- Reduction wheel in a small servo, pressed on a steel pinion shaft. 20,000 a year.
- Datum: the shoulder on which it seats, z up.
- Its shaft: a stub of nine teeth, module 0.3, 25°, shift +0.15, cut down to 2.7 mm across and 1.1 long.
- Driven by a 9-tooth pinion, module 0.3, 25°, shift +0.15, centres 6.75, teeth from z = −2.2 to 1.1. Ratio 4:1, backlash 0.04.
- Above: a fixed bush face at z = 1.2. Below: another wheel's top at z = −0.4.
- A turning shaft of 1.8 mm stands 6.75 mm from the axis, so the radius must stay under 5.85.
- At stall: 0.073 N·m, 13.5 N at the teeth. Greased, −10 to 55 °C.

Four to one from nine teeth makes 36. With a shift of −0.15 the wheel is 11.3 mm across, which passes the neighbouring shaft by 0.2 mm.

A face of 0.9 mm fits on the stub and stays below its end. It is enough: 13.5 N / (0.9 × 0.3 × 0.3) is about 167 MPa at the root, a third of the yield of 7075-T6. Aluminium also keeps this fast wheel light. Bare, it would wear against steel, so the teeth are hard anodised. The hob takes 0.025 mm extra off them, which the coating gives back, and the 0.04 mm of backlash remains.

The hole is broached with nine teeth to match the stub, 0.03 mm tight across the tips. The tips hold the wheel in place and the flanks carry the torque; a plain round press fit only 0.9 mm long would depend on friction.

The blank is a plain disc turned from bar, without a hub, since the shaft's shoulder squares it up.

The part in FreeCAD (millimetres):

```python
"""Second wheel."""

import FreeCAD as App
import Part
from FreeCAD import Vector
from math import acos, cos, degrees, pi, radians, sin, tan

MESHES = ((0.3, 8, 28), (0.3, 9, 36), (0.3, 9, 36), (0.4, 10, 38))
SHIFT, TOPPING, PRESSURE_ANGLE = 0.15, 0.05, 25  # pinions are shifted out and topped, wheels shifted in
BACKLASH, COAT_ROOM = 0.04, 0.025  # both come off the wheels' teeth; the anodising gives the second back


def polar(radius, angle):
    return Vector(radius * cos(radians(angle)), radius * sin(radians(angle)), 0)


PRESS = 0.03
FAST = dict(stub=2.7, face=0.9)
GEARS = {1: FAST, 2: FAST}


def tip_d(module, teeth, shift):
    return module * (teeth + 2 + 2 * shift - 2 * TOPPING * (shift > 0))


def root_d(module, teeth, shift):
    return module * (teeth - 2.5 + 2 * shift)


def teeth_sketch(module, teeth, shift, tip=None, angle=PRESSURE_ANGLE, backlash=0.0):
    """Involute teeth, the first on +x; tip shortens them."""
    alpha = radians(angle)
    base, root = module * teeth * cos(alpha) / 2, root_d(module, teeth, shift) / 2
    top, start = (tip or tip_d(module, teeth, shift)) / 2, max(base, root)

    def half(radius):
        roll = acos(min(base / radius, 1))
        thickness = pi / 2 + 2 * shift * tan(alpha) - backlash / module
        return degrees(thickness / teeth + tan(alpha) - alpha - tan(roll) + roll)

    flank = (start, (start + top) / 2, top)
    tooth = []
    if start > root:
        tooth.append(Part.LineSegment(polar(root, -half(start)), polar(start, -half(start))))
    tooth.append(Part.Arc(*[polar(r, -half(r)) for r in flank]))
    tooth.append(Part.Arc(polar(top, -half(top)), Vector(top, 0, 0), polar(top, half(top))))
    tooth.append(Part.Arc(*[polar(r, half(r)) for r in reversed(flank)]))
    if start > root:
        tooth.append(Part.LineSegment(polar(start, half(start)), polar(root, half(start))))
    tooth.append(Part.LineSegment(polar(root, half(start)), polar(root, 360 / teeth - half(start))))
    edges = [curve.toShape() for curve in tooth]
    return Part.Face(Part.Wire([
        edge.rotated(Vector(0, 0, 0), Vector(0, 0, 1), k * 360 / teeth) for k in range(teeth) for edge in edges
    ]))


def pinion_of(mesh):
    return MESHES[mesh][0], MESHES[mesh][1], SHIFT


def wheel_of(mesh):
    return MESHES[mesh][0], MESHES[mesh][2], -SHIFT


def pinion_sketch(mesh, tip=None):
    return teeth_sketch(*pinion_of(mesh), tip)


def wheel_sketch(mesh):
    return teeth_sketch(*wheel_of(mesh), backlash=BACKLASH + COAT_ROOM)


def stub_sketch(number):
    """The toothed hole of a wheel, a press fit on its pinion's stub."""
    return pinion_sketch(number, GEARS[number]["stub"] - PRESS)


number = 2

face = Vector(0, 0, GEARS[number]["face"])
wheel = wheel_sketch(number - 1).extrude(face)
wheel = wheel.cut(stub_sketch(number).extrude(face))

result = wheel
Part.show(result)
```
